- Steadies the front of a robot's shoulder drive and gives the trunk's outer shells a place to be screwed on.
- Datum: drive axis at the front of its case; x fore and aft, y up, z outward, in mm.
- Drive case: 44 square with 7 mm corners, behind z = 0. M2.5 threads on a 33 square.
- Its flange, 33 across, turns and stands out to z = 3.5, where the arm begins.
- Trunk's top plate: underside at y = 32.5, M3 screws from above at x ±20, z = -2.5.
- Shells: bosses end at x = ±34, with M3 screws at y = -18.5, z = -1.5.
- The arm's 3 mm lead must pass outward just above the case, with its moulded-on plug, 14 × 5.2 mm.
- Load: 10 N m peak from the arm.
- Quantity: 120 a year.

The M3 screws for shells and top plate enter the edges, so the part needs thickness there. In front of the case there's room for less than 3.5 mm. One milled 6061 plate does both: 10 mm thick at the rim, with a pocket for the case behind a 2.5 mm front wall.

The pocket follows the case with 0.2 mm of room along its sides. Its corners are rounded to 2 mm for the cutter, which leaves 0.05 mm at the case's eight edges. Four M2.5 screws are countersunk in the front wall. The flange turns in a 34 mm hole and stands 1 mm proud, which keeps the arm off the plate.

The plate is 68 mm wide, to meet the shells' bosses. That leaves 11.8 mm beside the case, enough for M3 threads with 7 mm engaged. Above the case the rim is 10.3 mm high. A slot of 30 × 5.6 mm lets the lead and its plug through. The slot ends at x = ±15, clear of the top screws at ±20.

The model, in CadQuery:

```python
"""Shoulder plate. Holds the front of a shoulder module, in that module's frame with y up. The shells are screwed to its edges."""

import cadquery as cq

ARM_X, SHOULDER_Z = 160, 732.5
CLEARANCE = {2: 2.4, 2.5: 2.9, 3: 3.4, 4: 4.5, 5: 5.5}
PITCH = {2: 0.4, 2.5: 0.45, 3: 0.5, 4: 0.7, 5: 0.8, 10: 1.5}
SUNK_HEAD = 2.24  # ISO 10642, times the thread's diameter

# The small module
WIDTH = 44
CORNER = 7
CASE_HOLE = 16.5  # case holes in one quarter, from the axis in x and y
CASE_SCREW = 2.5
FLANGE = (33, 3.5)  # diameter, stand-out

REACH = 40  # from the flange before to this axis
SHOULDER_FLANGE_X = ARM_X - REACH
TOP_Z = 765
SHOULDER_PLATE = (10, 34, 27)  # thickness, half width, depth below the axis
SHOULDER_PLATE_X = SHOULDER_FLANGE_X - 1
SHELL_SCREW = (115, 714)


def tapped(workplane, points, thread, engaged, inward=1):
    """Blind threads, three pitches deeper than their screws."""
    depth = engaged + 3 * PITCH[thread] + 0.2
    return workplane.pushPoints(points).circle(thread / 2).extrude(inward * depth)


thick, half, below = SHOULDER_PLATE
face, top = FLANGE[1] - 1, TOP_Z - SHOULDER_Z

plate = (
    cq.Workplane("XY", origin=(0, -below, face - thick))
    .box(2 * half, below + top, thick, centered=(True, False, False))
    .edges("|Z").edges("<Y").fillet(3)
)

case = (
    cq.Workplane("XY", origin=(0, 0, face - thick))
    .rect(WIDTH + 2 * 0.2, WIDTH + 2 * 0.2)
    .extrude(thick - face)
    .edges("|Z").chamfer(CORNER + 0.6 * 0.2)
    .edges("|Z").fillet(2)
)
plate = plate.cut(case)

# way of the arm's lead
lead = (
    cq.Workplane("XY", origin=(0, 27, face - thick))
    .rect(30, 5.6)
    .extrude(thick)
    .edges("|Z").fillet(2.7)
)
plate = plate.cut(lead)

plate = (
    plate.faces(">Z").workplane(origin=(0, 0, face))
    .pushPoints([(0, 0)])
    .hole(FLANGE[0] + 1)
    .faces(">Z").workplane(origin=(0, 0, face))
    .rarray(2 * CASE_HOLE, 2 * CASE_HOLE, 2, 2)
    .cskHole(CLEARANCE[CASE_SCREW], SUNK_HEAD * CASE_SCREW, 90)
)

plate = plate.cut(
    tapped(cq.Workplane("XZ", origin=(0, top, 0)), [(x, face - thick / 2) for x in (-20, 20)], 3, 7)
)
shell_screw = (SHELL_SCREW[1] - SHOULDER_Z, SHELL_SCREW[0] - SHOULDER_PLATE_X + face)
for side in (1, -1):
    plate = plate.cut(tapped(cq.Workplane("YZ", origin=(side * half, 0, 0)), [shell_screw], 3, 7, -side))

result = plate
```
